- Three of these hold two copper bars, one above the other, over a metal plate in a drone's hub. 180 a year.
- The bars carry 66.6 V nominal between them. Neither may touch the plate, the other bar or the other's fixings.
- Heights count from the plate's top face:
  - Plate: 3 mm thick, with a 5.5 mm hole under the post.
  - Lower bar: 13 to 17 mm, with a 12.4 mm hole.
  - Loose insulating collar: 17 to 40 mm, 20 mm outside, 12.3 mm bore.
  - Upper bar: 40 to 44 mm, with a 5.5 mm hole.
- Both bars, with their lugs and screws, weigh about 0.8 kg together. At 1.8 g that is some 5 N for each post, besides the clamping.
- Everything must go together from above, apart from the fixing under the plate.

The post has to insulate and to clamp, with hardly any load, so it is turned from acetal rod, which also takes a thread.

It is 20 mm across up to 13 mm, where a shoulder carries the lower bar. Above that a 12 mm shank passes through the lower bar and the collar. The post ends at 39.8 mm, 0.2 mm below the upper bar. The top screw therefore presses on the stack of bar, collar and bar, and not on the post's end.

Both ends are tapped M5, 13 mm deep. Even with the drill's run-out, 9 mm of solid plastic stays between the two holes, so the screw in the live upper bar can't reach the one in the plate. A small chamfer at the tip leads the bar and collar on.

The part in build123d (millimetres):

```python
"""Bus post."""

from collections import namedtuple
from build123d import *

PITCH = {3: 0.5, 4: 0.7, 5: 0.8, 6: 1, 8: 1.25, 10: 1.5}
LEAD_IN = 0.5
HUB_GAP = 60
MINUS_Z = -17
PLUS_Z = 10
POST_D = 20
POST_SHANK = 12
LOW = (Align.CENTER, Align.CENTER, Align.MIN)
UP = (0, 0, 1)
DOWN = (0, 0, -1)
Bore = namedtuple("Bore", "kind d at way depth lead", defaults=[0])


def facing(at, way):
    """A place whose z points along way."""
    return Plane(at, z_dir=way).location


def bore(holes):
    """Cuts these holes in the part that is being built."""
    for hole in holes:
        with Locations(facing(hole.at, hole.way)):
            Cylinder(hole.d / 2, hole.depth, align=LOW, mode=Mode.SUBTRACT)
            if hole.kind == "tap":
                Cylinder((hole.d - PITCH[hole.d]) / 2, hole.depth + 3 * PITCH[hole.d], align=LOW, mode=Mode.SUBTRACT)
            if hole.lead:
                Cone(hole.d / 2 + hole.lead, hole.d / 2, hole.lead, align=LOW, mode=Mode.SUBTRACT)


def outline(points):
    """A polygon through these points, in the sketch that is being built."""
    area = sum(a[0] * b[1] - a[1] * b[0] for a, b in zip(points, [*points[1:], points[0]]))
    Polygon(*(points if area > 0 else points[::-1]), align=None)


def turned(profile):
    """A solid of revolution about z through (radius, z) points."""
    with BuildPart() as piece:
        with BuildSketch(Plane.XZ):
            outline(profile)
        revolve(axis=Axis.Z)
    return piece.part


POST_H, POST_STEP, POST_THREAD = PLUS_Z + HUB_GAP / 2, MINUS_Z + HUB_GAP / 2, 13
POST_OUTSIDE = [(POST_D / 2, 0), (POST_D / 2, POST_STEP), (POST_SHANK / 2, POST_STEP), (POST_SHANK / 2, POST_H - 0.7), (POST_SHANK / 2 - LEAD_IN, POST_H - 0.2)]

with BuildPart() as post:
    add(turned([(0, 0), *POST_OUTSIDE, (0, POST_OUTSIDE[-1][1])]))
    bore([Bore("tap", 5, (0, 0, 0), UP, POST_THREAD), Bore("tap", 5, (0, 0, POST_OUTSIDE[-1][1]), DOWN, POST_THREAD)])

result = post.part
```
